A lined furnace chamber of about 42 kg stands on two bearers that hold its steel shell, 383 mm wide from front to back, 20 mm above the housing floor, so that cooling air can spread underneath. Both run from front to back, centred 155 mm to either side of the chamber's middle, and must leave free two fan openings in the floor whose outer edges lie 127.5 mm from that middle. The floor is 3 mm thick and is screwed to each bearer from below with two M5 x 12 screws, 150 mm in front of and behind the middle, where nobody can reach in from above; yearly need is 40 pieces.

Each bearer is a spacer that must be joined to the shell above and screwed from beneath. It is a 360 mm length of 40 x 20 x 2.5 mm steel box section, sawn square. Mild steel welds directly to the steel shell, and the stock height gives the 20 mm air gap with no machining.

The section lies flat. Its 40 mm width reaches inward to 135 mm from the chamber's middle, 7.5 mm clear of the fan openings. At 360 mm long it ends 11.5 mm inside the shell's front and back faces.

The load is 42 x 9.81 / 2 = 206 N on each bearer. Even if the floor bore it only at its ends, the bending moment would be 206 x 360 / 8 = 9270 N mm. On a section modulus of 1580 mm³, round corners allowed for, that is 5.9 MPa.

Two M5 threads are tapped through the lower wall, since a nut inside the tube could not be held. The screws reach 9 mm past the floor, and the hollow gives their tips room below the upper wall at 17.5 mm.

The part in FreeCAD (millimetres):

```python
"""Casing bearer."""

import FreeCAD as App
import Part
from FreeCAD import Vector


def row(count, pitch):
    return [(k - (count - 1) / 2) * pitch for k in range(count)]


ROOM_W = 180
HOT_T = 40
BACKING_SIDE = 60
HOT_W = ROOM_W + 2 * HOT_T
LINING_W = HOT_W + 2 * BACKING_SIDE
BEARER_W = 40
BEARER_H = 20
BEARER_Y = row(2, 300)
BEARER_WALL = 2.5
BEARER_R = 4


def pad(width, height, y0, y1, radius):
    """Rectangle with round corners, from y0 to y1, centred on the bearer's axis."""
    box = Part.makeBox(width, y1 - y0, height, Vector(-width / 2, y0, (BEARER_H - height) / 2))
    return box.makeFillet(radius, [e for e in box.Edges if e.BoundBox.YLength > 1])


bearer = pad(BEARER_W, BEARER_H, 10 - LINING_W / 2, LINING_W / 2 - 10, BEARER_R)
bearer = bearer.cut(pad(BEARER_W - 2 * BEARER_WALL, BEARER_H - 2 * BEARER_WALL, -LINING_W / 2, LINING_W / 2, BEARER_R - BEARER_WALL))
for y in BEARER_Y:
    bearer = bearer.cut(Part.makeCylinder(5 / 2, BEARER_H / 2, Vector(0, y, 0)))

result = bearer
Part.show(result)
```
